The hose of a pool cleaner plugs onto this pipe, which turns on the head so that the hose doesn't coil. Heights count from the end of the head's neck. Two acetal bearings of 39.4 mm bore end at 26 mm below and 14 mm above it. A snap-in C-ring, 3 mm thick, 36.8 mm inside and 43.4 outside, sits between washers from 3 to 6 mm up and carries all axial load: 100 N up from a hauled hose, 36 N down from suction. The haul may come sideways. A fixed pipe, 27.5 mm across and 30 over the guide ribs at its top, runs up inside to 230 mm, and water must pass between the two. The hose's socket fits a taper from 39 to 37 mm over 60 mm. A loosened hand nut of 39.4 mm bore should stay on the pipe. Sun and chlorinated water; 30,000 a year.

I mould it in ASA for the sun, in two halves with a long core from each end. The cores' draft narrows the bore from 33.4 mm at the ends to 30.5 in the middle, which still leaves 1.5 mm all round the inner pipe for the water.

The journal is 39 mm, 0.2 mm clear of the bearings in radius. The C-ring's groove is 3.3 mm wide and 1.2 deep; 100 N on about 130 mm² of its wall is 0.8 MPa, and 1.9 mm of wall remains under it. A sideways haul comes from the hose at the spigot's end, 232 mm above the upper bearing. It bends the pipe with 23.2 N·m at that bearing and 18.6 N·m at the groove, where the stress is highest, about 11 MPa. Two ridges of 45 mm stand above the nut, and the lower one keeps a loosened nut from sliding up the pipe.

The spigot starts 186 mm up and ends 16 mm above the inner pipe. It has the hose's taper, with two barbs 0.4 mm high against pulling off.

The model, in CadQuery:

```python
"""Outer pipe. Z runs up its axis; the end of the head's neck, the brief's datum, is at Z = NECK_TOP."""

import math
import cadquery as cq

DRAFT = math.tan(math.radians(0.6))  # long cores and ribs
PLAY = 0.3  # of the C-ring along its groove
LEAD_IN = 0.5
NECK_TOP = 212
PIPE_R, JOURNAL_R, PIPE_FROM, HOSE_AT = 19, 19.5, 185, 398
PIPE_BORE_R = 16.7
PIPE_RIDGES, PIPE_RIDGE_R, PIPE_RIDGE_W = (251, 262), 22.5, 3.5
CUFF_L, CUFF_ROOT_R, CUFF_TIP_R = 60, 19.5, 18.5  # 38 mm pool hose cuff, taper of 2 degrees
CUFF_BARBS = (14, 28)
CUFF_BARB = 0.4
BUSH_FLANGE_T = 2
WASHER_T = 1
C_RING_T = 3
C_GROOVE = 1.2
WASHER_AT = NECK_TOP + BUSH_FLANGE_T
C_RING_AT = WASHER_AT + WASHER_T


def outline(*corners):
    """A closed sketch through corners (u, v) or (u, v, corner radius)."""
    points = [c[:2] for c in corners]
    flat = cq.Sketch().polygon([*points, points[0]])
    for u, v, radius in (c for c in corners if len(c) == 3):
        flat = flat.reset().vertices(cq.selectors.NearestToPointSelector((u, v, 0))).fillet(radius)
    return flat.reset()


def cuff_radius(along):
    return CUFF_ROOT_R + (CUFF_TIP_R - CUFF_ROOT_R) * along / CUFF_L


def male_cuff():
    """Corners (distance from its root, radius) of a spigot with two barbs."""
    barbs = [c for s in CUFF_BARBS for c in ((s, cuff_radius(s)), (s + 0.4, cuff_radius(s) + CUFF_BARB), (s + 3, cuff_radius(s + 3)))]
    return [(0, CUFF_ROOT_R), *barbs, (CUFF_L - LEAD_IN, CUFF_TIP_R), (CUFF_L, CUFF_TIP_R - LEAD_IN)]


top = HOSE_AT + CUFF_L
middle = (PIPE_FROM + top) / 2
groove_r, half = JOURNAL_R - C_GROOVE, PIPE_RIDGE_W / 2
lower, upper = PIPE_RIDGES

# Half a section (radius, height), to be revolved about Z.
profile = outline(
    (PIPE_BORE_R, PIPE_FROM), (JOURNAL_R - LEAD_IN, PIPE_FROM), (JOURNAL_R, PIPE_FROM + 1),
    (JOURNAL_R, C_RING_AT - PLAY), (groove_r, C_RING_AT - PLAY), (groove_r, C_RING_AT + C_RING_T), (JOURNAL_R, C_RING_AT + C_RING_T),
    (JOURNAL_R, lower - half - 0.5, 0.5), (PIPE_RIDGE_R, lower - half + 0.2, 1.2), (PIPE_RIDGE_R, lower + half - 0.2, 1.2), (JOURNAL_R + 0.7, lower + half + 0.5, 0.5),
    (JOURNAL_R + 0.7, upper - half - 0.5, 0.5), (PIPE_RIDGE_R, upper - half + 0.2, 1.2), (PIPE_RIDGE_R, upper + half - 0.2, 1.2), (PIPE_R, upper + half + 0.8, 1),
    (PIPE_R, HOSE_AT - 8), *[(r, HOSE_AT + s) for s, r in male_cuff()], (PIPE_BORE_R, top),
    (PIPE_BORE_R - (middle - PIPE_FROM) * DRAFT, middle),
)

result = cq.Workplane("XZ").placeSketch(profile).revolve(360, (0, 0, 0), (0, 1, 0))
```
